- Ends the release of a parking brake's thumb screw, and stops the screw from being wound out and lost.
- Datum: the flat roof of a Ø9.2 bore in an aluminium block. The screw comes down through an M6 thread in this roof.
- The collar sits on the screw's Ø4.75 seat, 3.7 mm long. Above the seat the M6 thread begins with a cone; below it a Ø9 pad turns freely, 0.3 mm away.
- A spring pin, 2 x 8 mm, crosses screw and collar 2 mm above the seat's lower end.
- Load: a user who keeps turning with 1 N m pulls the collar against the roof with about 830 N.
- Fitted from below after the screw is in. The pin is then driven in from the side, through a Ø3 hole that crosses the bore 3.5 mm below the roof; the collar's top stands 1.5 mm below the roof meanwhile. Wet.
- 200 a year.

A screw that passes the thread can't carry its own stop, so the stop is a separate ring, put on from below and pinned from the side. It is turned from 303 and cross-drilled.

The outside is 8.8 mm, which leaves 0.2 mm a side in the bore. After its 0.3 mm chamfer, the top face meets the roof between 6 and 8.2 mm diameter, 24.5 mm². That gives 830/24.5 = 34 MPa, which aluminium stands.

The 4.8 mm bore slides over the seat. Its chamfered mouth comes to rest on the thread's cone, and this lines up the pin holes along the screw.

At 4 mm long the collar leaves 1 mm of metal above and below the 2 mm pin. The pin carries the load in double shear, and at 8 mm long it stays inside the collar.

CAD program (CadQuery, mm):

```python
"""Brake collar. Its flat top meets the roof of the pad's bore: it ends the release, and keeps the screw in the block.

Z runs up the screw from the collar's underside; the top, at Z = 4, is the face that meets the roof.
"""

import cadquery as cq

LEAD_IN = 0.3  # chamfer on the outer rims and the bore's mouths
RELEASE_D = 8.8
RELEASE_T = 4
RELEASE_BORE = 4.8
RELEASE_PIN_D = 2

collar = (
    cq.Workplane("XY")
    .circle(RELEASE_D / 2)
    .circle(RELEASE_BORE / 2)
    .extrude(RELEASE_T)
    .edges("%CIRCLE")
    .chamfer(LEAD_IN)
)
pin = (
    cq.Workplane("XZ", origin=(0, 0, RELEASE_T / 2))
    .circle(RELEASE_PIN_D / 2)
    .extrude(RELEASE_D, both=True)
)

result = collar.cut(pin)
```
